Small wheels in a classroom kit need a grippy, quiet tread that pupils can handle all day.
- Hub: a drum 9 mm wide, 29.0 mm across next to its flange and 28.8 mm at the open side. The flange is 31 mm across, and the tread must hold it clear of a table.
- It must stay on without glue, and go on by hand from the open side.
- On one model the wheel hangs with its axis upright, 30 mm from the face of a post, and must pass it.
- Load: hand pressure and light builds; no motor drives it.
- It touches skin and desk tops, indoors.
- Yearly need: 44,000.

With no glue, the tyre has to grip by its own stretch, so I mould it in TPE. The bore is 28.1 mm. On the 29 mm drum it stretches by 0.9 / 28.1 = 3.2 %, and at the drum's open side it still has 0.7 mm.

The outside is 39 mm across: 4 mm beyond the flange all round, and 10 mm clear of the post. The ring is 5.45 mm thick and as wide as the drum, with 1 mm chamfers on its outer edges.

Each side has 18 tread notches, 2.4 mm wide, 0.8 mm deep and 3.0 mm long, which end 3.2 mm in from the side face. They run out through the chamfers, 0.2 mm short of the side faces, so the two mould halves, which part round the middle of the tread, draw straight off them. The two rows are staggered by half a pitch, with a plain band 2.6 mm wide between them.

CAD program (CadQuery, mm):

```python
"""Tyre."""

import cadquery as cq

HUB_D = 29
TYRE_D = 39
TYRE_WIDTH = 9
TYRE_STRETCH = 0.9
TREAD = (18, 2.4, 0.8, 3.2)


def make_tyre():
    count, width, depth, length = TREAD
    tyre = (
        cq.Workplane("XY")
        .circle(TYRE_D / 2)
        .extrude(TYRE_WIDTH / 2, both=True)
        .edges("%CIRCLE and (>Z or <Z)")
        .chamfer(1)
    )
    bore = (
        cq.Workplane("XY")
        .circle((HUB_D - TYRE_STRETCH) / 2)
        .extrude(TYRE_WIDTH, both=True)
    )
    tyre = tyre.cut(bore)
    for way in (1, -1):
        notches = (
            cq.Workplane("XY", origin=(0, 0, way * TYRE_WIDTH / 2))
            .polarArray(TYRE_D / 2, way * 90 / count, 360, count)
            .box(2 * depth, width, 2 * length)
        )
        tyre = tyre.cut(notches)
    return tyre


result = make_tyre()
```
